- Insulation that closes the top of a live heat sink's front air channels, covers bolt heads of the other pole, and hangs between the sink and a circuit board.
- Datum: fin-tip plane, the first fin's centreline, mid-width.
- Fins run sideways. The bolt heads' cups end 78 back, flush with the tips; the next fin is 91.8 back.
- The first fin's face is 1.1 ahead. A bracket's edge stands 3.3 ahead. The board's live wire ends are 8 ahead, down to 44 below the tips.
- A bracket toe, 2 wide, reaches the first fin 15.5 to the right, from the tips down to 4 below.
- 76 free between the parts at the two sides.
- Up to 90 °C, moving air; 120 N may push the board back.
- 3,000 a year.

A flat sheet with one fold does all three jobs. I cut it from 0.5 mm vulcanised fibre on a steel-rule die, a cheap tool, and fold it hot. Fibre is tough, insulates, and takes the fold at a 2.5 mm inner radius.

The roof runs 98 mm back. That covers the bolt heads and gives it the fin at 91.8 to lie on. Its width of 75.6 leaves 0.2 mm each side.

The flap hangs 57 mm down, below the lowest wire end. It lies just behind the bracket's edge, so a board pushed backwards meets fibre before the sink.

One window, 4.5 mm wide, is cut through the fold and reaches 4.8 mm down. The bracket's toe passes through it to the fin and so hooks the sheet in place without a fastener of its own. The rear edge only rests on the fins.

The model, in build123d:

```python
"""Barrier. Roofs the upper fins and hangs behind the board, between the parts at the two sides; the bracket's toe hooks through its window."""

from build123d import *

WIDTH = 76
BRACKET_Y = -9.5
BRACKET_T = 2
BRACKET_RIGHT = 16.5
STOP_L = 6.2  # from the bracket's front face back to the edge that the flap lies behind
BARRIER_T, BARRIER_W, BARRIER_L, BARRIER_R, BARRIER_DROP = 0.5, WIDTH - 0.4, 98, 2.5, 57
BARRIER_AHEAD = -BRACKET_Y - STOP_L - BARRIER_T
WINDOW_X, WINDOW_W, WINDOW_END, WINDOW_DROP = BRACKET_RIGHT - BRACKET_T / 2, 4.5, 0.5, 4.8


def rounded(corners):
    """A face through corners (u, v, radius)."""
    with BuildSketch() as outline:
        with BuildLine():
            FilletPolyline([c[:2] for c in corners], radius=[c[2] for c in corners], close=True)
        make_face()
    return outline.sketch


with BuildPart() as part:
    with BuildSketch(Plane.YZ):
        outer = -BARRIER_AHEAD - BARRIER_T
        add(rounded([(BARRIER_L, 0, 0), (BARRIER_L, BARRIER_T, 0), (outer, BARRIER_T, BARRIER_R + BARRIER_T),
                     (outer, -BARRIER_DROP, 0), (-BARRIER_AHEAD, -BARRIER_DROP, 0), (-BARRIER_AHEAD, 0, BARRIER_R)]))
    extrude(amount=BARRIER_W / 2, both=True)
    with Locations((WINDOW_X, WINDOW_END, -WINDOW_DROP)):
        Box(WINDOW_W, 2 * BARRIER_AHEAD, 2 * WINDOW_DROP, align=(Align.CENTER, Align.MAX, Align.MIN), mode=Mode.SUBTRACT)

result = part.part
```
